All of a robot's power and signals enter through one removable panel at the back of its motor box. It carries two heavy-duty sockets side by side, and fitters unplug and remove it during repairs.

Take the middle of the panel as datum. The box has an opening 118 wide and 94 high, centred on it, with a flat rim and a gasket. Its M5 threads lie on a 136 by 92 rectangle. Each socket needs a 35 by 86 cut-out and has a flange 43.4 by 113, 4 mm thick, held by M4 screws on a 32 by 103 rectangle. The upper and lower M4 screws fall over the box's rim, so nothing may stick out behind. An M6 earth screw goes on the inner face, 36 mm below the middle. The panel must be earthed. Coolant mist outside; 4,000 needed yearly.

Thickness comes from the socket screws. An M4 × 8 passes the 4 mm flange and leaves 4 mm of thread, nearly six turns. In a 5 mm plate the tip stays 1 mm short of the back, so it can't touch the rim or cut the gasket.

The plate is S235, flat and laser cut, so both windows and the outline come from one cut; the M4 and M6 holes are then tapped. It measures 154 by 120 mm and covers the opening by 18 mm at the sides and 13 mm above and below, which is the gasket's land.

The sockets sit 36 mm either side of the middle. That leaves 37 mm of steel between the cut-outs, with the M6 earth thread in it, and over 5 mm between each socket flange and the washers of the M5 screws. Powder coat keeps off rust; the M4 and M6 threads are plugged against it, and a 14 mm spot round the M6 thread is masked on the inner face, so that the earth screw's lug lies on bare steel. Serrated washers under the M5 screws bite through the coat.

CAD program (build123d, mm):

```python
"""Connector panel. Its middle lies at y = 0, z = 72, with the inner face at x = -336.2 and the outer at x = -341.2; x points into the box and z up."""

import math
from dataclasses import dataclass, replace
from functools import cache
from build123d import *

PITCH = {3: 0.5, 4: 0.7, 5: 0.8, 6: 1.0, 8: 1.25, 10: 1.5, 12: 1.75, 16: 2.0, 24: 1.5}  # M24 is fine
CLEARANCE = {3: 3.4, 4: 4.5, 5: 5.5, 6: 6.6, 8: 9, 10: 11, 16: 18}
CAP_HEAD = {3: 5.5, 4: 7, 5: 8.5, 6: 10, 8: 13, 10: 16, 16: 24}  # ISO 4762
HEX_KEY = {3: 2.5, 4: 3, 5: 4, 6: 5, 8: 6, 10: 8, 16: 14}
COUNTERBORE = {3: 6.5, 4: 8, 5: 10, 6: 11, 8: 15, 10: 18, 16: 34}
SQUEEZED = 1.2
CUT = Mode.SUBTRACT


def on_x(x, y=0, z=0, way=1):
    return Plane((x, y, z), x_dir=(0, 1, 0), z_dir=(way, 0, 0))


def on_z(z, x=0, y=0, way=1):
    return Plane((x, y, z), x_dir=(1, 0, 0), z_dir=(0, 0, way))


def within(frame, plane):
    return Plane(frame.location * plane.location)


def grid_of(w, h):
    return [(w / 2, h / 2), (-w / 2, h / 2), (-w / 2, -h / 2), (w / 2, -h / 2)]


def oblong(x0, x1, y0, y1, r=0):
    return [(x0, y0, r), (x1, y0, r), (x1, y1, r), (x0, y1, r)]


@dataclass
class Holes:
    """Like holes in a face, whose normal points out of the metal."""

    face: Plane
    at: list
    d: float
    depth: float
    thread: float = 0  # tapped length
    sink: float = 0  # depth of the counterbore
    sink_d: float = 0
    reamed: bool = False
    point: float = 140  # of the drill

    def on(self, frame):
        return replace(self, face=within(frame, self.face))

    @property
    def drill(self):
        return round(self.d - PITCH[self.d], 2) if self.thread else round(self.d - 0.2, 1) if self.reamed else self.d

    def cutters(self):
        r = self.drill / 2
        steps = [(self.sink_d / 2, self.sink)] if self.sink else []
        steps += [(self.d / 2, self.thread or self.depth - 1)] if self.thread or self.reamed else []
        side, top = [], 0
        for radius, depth in [*steps, (r, self.depth)]:
            side, top = [*side, (radius, -top), (radius, -depth)], depth
        tool = spun([(0, 0), *side, (0, -self.depth - r / math.tan(math.radians(self.point / 2)))])
        return [tool.moved(self.face.location * Pos(*p)) for p in self.at]


def tapped(face, at, size, length):
    return Holes(face, at, size, length + 2.5 * PITCH[size], thread=length)


@dataclass
class Screws:
    """Like cap screws: face lies under their heads, grip is what they clamp, sink how deep the heads lie."""

    name: str
    face: Plane
    at: list
    size: int
    length: int
    grip: float
    sink: float = 0

    def on(self, frame, name=None):
        return replace(self, face=within(frame, self.face), name=name or self.name)

    @property
    def clear(self):
        depth = self.sink + self.grip + 0.5
        return Holes(self.face.offset(self.sink), self.at, CLEARANCE[self.size], depth, 0, self.sink, COUNTERBORE[self.size])

    @property
    def tapped(self):
        return tapped(self.face.offset(-self.grip), self.at, self.size, self.length - self.grip + 2 * PITCH[self.size])

    @property
    def copies(self):
        return copies(self.name, len(self.at))

    def placed(self, link):
        return [link * self.face.location * Pos(*p) * make_cap_screw(self.size, self.length) for p in self.at]


def copies(name, count):
    return [f"{name}-{k + 1}" for k in range(count)]


LOCK_WASHER, PANEL_WASHER = (6.4, 11, 0.7), (5.3, 10, 0.6)
EARTH_GRIP = 1 + LOCK_WASHER[2]  # ring lug and lock washer
BOX_END = -335
PANEL_X = BOX_END - SQUEEZED
PANEL, PANEL_THICK, PANEL_Z = oblong(-77, 77, 12, 132, 6), 5, 72
PANEL_SOCKETS = [(-36, PANEL_Z), (36, PANEL_Z)]
PANEL_CUTOUT = (35, 86)
SOCKET_HOLES = grid_of(32, 103)
PANEL_WINDOWS = [[(y + u, z + v, 3) for u, v in grid_of(*PANEL_CUTOUT)] for y, z in PANEL_SOCKETS]
PANEL_EARTH_SCREW = Screws("Panel earth screw", on_x(PANEL_X + EARTH_GRIP, 0, 36), [(0, 0)], 6, 8, EARTH_GRIP)
PANEL_FACE = on_x(PANEL_X - PANEL_THICK, 0, PANEL_Z, way=-1)
PANEL_SCREWS = Screws("Panel screw", PANEL_FACE.offset(PANEL_WASHER[2]), grid_of(136, 92), 5, 14, PANEL_WASHER[2] + PANEL_THICK + SQUEEZED)
SOCKET_SCREWS = Screws("Socket screw", PANEL_FACE.offset(4), [(c + x, y) for c, _ in PANEL_SOCKETS for x, y in SOCKET_HOLES], 4, 8, 4)


def outline(corners, inset=0.0, plane=Plane.XY):
    """A closed wire through corners (x, y, radius), moved inward by inset."""
    points = [Vector(c[0], c[1]) for c in corners]
    hand = math.copysign(1, sum(a.cross(b).Z for a, b in zip(points, points[1:] + points[:1])))
    bends = []
    for k, (p, corner) in enumerate(zip(points, corners)):
        u, v = (points[k - 1] - p).normalized(), (points[(k + 1) % len(points)] - p).normalized()
        half, middle = math.acos(u.dot(v)) / 2, (u + v).normalized()
        convex = math.copysign(1, hand * v.cross(u).Z)
        p += middle * (convex * inset / math.sin(half))
        r = max(corner[2] - convex * inset, 1) if len(corner) > 2 and corner[2] else 0
        bends.append((p + u * (r / math.tan(half)), p + middle * (r / math.sin(half) - r), p + v * (r / math.tan(half))))
    edges = []
    for bend, following in zip(bends, bends[1:] + bends[:1]):
        if (bend[0] - bend[2]).length > 1e-6:
            edges.append(Edge.make_three_point_arc(*map(plane.from_local_coords, bend)))
        edges.append(Edge.make_line(plane.from_local_coords(bend[2]), plane.from_local_coords(following[0])))
    return Wire(edges)


def sketch(corners, plane=Plane.XY, inset=0.0):
    return Face(outline(corners, inset, plane))


def slab(corners, plane, z0, z1, inset=0.0):
    return Solid.extrude(sketch(corners, plane.offset(z0), inset), plane.z_dir * (z1 - z0))


def half_section(profile):
    return Face(Wire.make_polygon([(r, 0, z) for r, z in profile]))


def spun(profile, plane=Plane.XY):
    return Solid.revolve(half_section(profile), 360, Axis.Z).moved(plane.location)


def cutters(features):
    return [tool for feature in features for tool in feature.cutters()]


PANEL_HOLES = [tapped(PANEL_FACE, SOCKET_SCREWS.at, SOCKET_SCREWS.size, PANEL_THICK + 2), PANEL_EARTH_SCREW.tapped]


@cache
def make_cap_screw(d, length):
    r, edge = CAP_HEAD[d] / 2, d / 10
    with BuildPart() as p:
        revolve(half_section([(0, -length), (d / 2 - 0.5, -length), (d / 2, 0.5 - length), (d / 2, 0), (r, 0), (r, d - edge), (r - edge, d), (0, d)]), Axis.Z)
        with BuildSketch(on_z(d)):
            RegularPolygon(HEX_KEY[d] / 2, 6, major_radius=False)
        extrude(amount=-0.55 * d, mode=CUT)
    return p.part


with BuildPart() as p:
    extrude(sketch(PANEL, on_x(PANEL_X)), PANEL_THICK, dir=(-1, 0, 0))
    add([slab(window, on_x(PANEL_X), -PANEL_THICK, 0) for window in PANEL_WINDOWS], mode=CUT)
    add(cutters([PANEL_SCREWS.clear, *PANEL_HOLES]), mode=CUT)

result = p.part
```
